- Backbone of a torch lifter: joins its two end plates, carries its switches and hangs the whole on a boom's tip.
- Datum: the lifter's centre line and its top; heights run downward. The plate's inner face lies 24 behind that line.
- Boom: front face 50 high, flush with the top, ending 32.5 to the right of centre. Through holes for M6 at 27 left and 23 right, 24 down. From the boom's rear seat to its front face is 35.
- End plates: 8 thick, overall height 132, threaded M3 at 17 either side in the middle of their thickness.
- Cover: 75 wide and open at the back, which this plate closes.
- Three microswitches on the inner face, each with two M1.6 screws 6.5 apart: two upright ones 16 right, centred 19.5 and 112.5 down; one level, 16.7 left and 27.3 down.
- Load: 7 kg in all, of which 3 kg hangs 110 in front of the boom.
- 300 yearly; dust and heat.

Everything here fastens to one flat plate, so I saw it from 75 x 10 mm aluminium bar. The bar's faces stay as they are; only the ends and holes are machined. It is 132 mm long, the height over both end plates.

The boom's bolts come from behind and screw into the plate, which saves nuts inside a crowded lifter. An M6 x 45 passes 35 mm of boom and fills the plate's 10 mm of thread, ending flush inside. With the other 4 kg taken on the centre line, 34 mm in front of the boom, the load tips the lifter with about 4.6 N m. Over the 26 mm from bolts to the boom's lower edge that is some 180 N for the pair. Tightening pulls far harder: 5 N m puts about 4 kN on each bolt. 10 mm of M6 thread in aluminium holds over 10 kN, so it is ample.

Four M3 screws hold the end plates. Their heads are countersunk, because the upper two lie under the boom's face. The switches' six M1.6 holes are blind and leave over 3 mm of plate behind them.

The part in CadQuery (millimetres):

```python
"""Lifter back. The origin is on the centre line at the top; y points to the boom and z up, so heights are negative."""

import cadquery as cq

BOTH = (-1, 1)
CLEAR = {3: 3.4, 4: 4.5, 5: 5.5, 6: 6.6, 8: 8.4}  # clearance holes
PITCH = {1.6: 0.35, 3: 0.5, 4: 0.7, 5: 0.8, 6: 1, 8: 1.25}
TAP_DEPTH = {1.6: 5.5, 3: 7, 4: 10, 5: 12, 6: 12}  # full thread in a blind hole; the drill goes three pitches further
SINK = {3: 6.9, 4: 9.2, 6: 13.7}  # countersinks for ISO 10642
PLATE_T = 10
BOOM_H = 50
Z_STROKE = 100
LIFT_MARGIN = 2
LIFT_W = 75
LIFT_BACK = 24
LIFT_PLATE = 8
SLIDER_T = 12
LIFT_H = 2 * LIFT_PLATE + SLIDER_T + Z_STROKE + 2 * LIFT_MARGIN
LIFT_BOLTS = (-27, 23)
LIFT_BOLT_Z = 1
LIFT_SCREWS = (-17, 17)
HEAD_T = 10
STRIKER_AT, STRIKER_L, TOUCH_PRESS = (-11.5, 20.5), 30, 9  # the striker, a screw through the motor's mount on top, holds the level switch's lever down by TOUCH_PRESS degrees
STRIKER_OUT = 4.5  # the underside of the striker's head stands so far above the mount, which is HEAD_T thick
SWITCH_X = 16
SWITCH_Z = 19.5
SWITCH_PITCH = 6.5
SWITCH_HINGE = (-5.4, 5.3)
LEVER_ROLLER = (10.8, 3.4)
LEVER_ROLLER_R = 2.4
LEVER_FREE = 12.5


def blind(body, d, points):
    """The body with blind tapped holes, down from its workplane."""
    return (
        body.pushPoints(points)
        .circle(d / 2)
        .cutBlind(-TAP_DEPTH[d])
        .pushPoints(points)
        .circle((d - PITCH[d]) / 2)
        .cutBlind(-(TAP_DEPTH[d] + 3 * PITCH[d]))
    )


LIFT_PLATE_SCREWS = [(x, z) for z in (-LIFT_PLATE / 2, LIFT_PLATE / 2 - LIFT_H) for x in LIFT_SCREWS]
LIFT_BOLT_HOLES = [(x, LIFT_BOLT_Z - BOOM_H / 2) for x in LIFT_BOLTS]
LEVER = cq.Location((*SWITCH_HINGE, 0), (0, 0, 1), LEVER_FREE - TOUCH_PRESS)
TOUCH_ROLLER = (LEVER * cq.Location((*LEVER_ROLLER, 0))).toTuple()[0]
TOUCH_X, TOUCH_Z = STRIKER_AT[0] - TOUCH_ROLLER[0], HEAD_T + STRIKER_OUT - STRIKER_L - LEVER_ROLLER_R - TOUCH_ROLLER[1]
SWITCH_SCREWS = [(SWITCH_X, z + s * SWITCH_PITCH / 2) for z in (-SWITCH_Z, SWITCH_Z - LIFT_H) for s in BOTH] + [(TOUCH_X + s * SWITCH_PITCH / 2, TOUCH_Z) for s in BOTH]

back = (
    cq.Workplane("XY", origin=(0, LIFT_BACK, -LIFT_H))
    .box(LIFT_W, PLATE_T, LIFT_H, centered=(True, False, False))
    .copyWorkplane(cq.Workplane("ZX", origin=(0, LIFT_BACK + PLATE_T, 0)))
    .pushPoints([(z, x) for x, z in LIFT_PLATE_SCREWS])
    .cskHole(CLEAR[3], SINK[3], 90)
    .copyWorkplane(cq.Workplane("XZ", origin=(0, LIFT_BACK, 0)))
    .pushPoints(LIFT_BOLT_HOLES)
    .hole(6)
)

result = blind(back, 1.6, SWITCH_SCREWS)
```
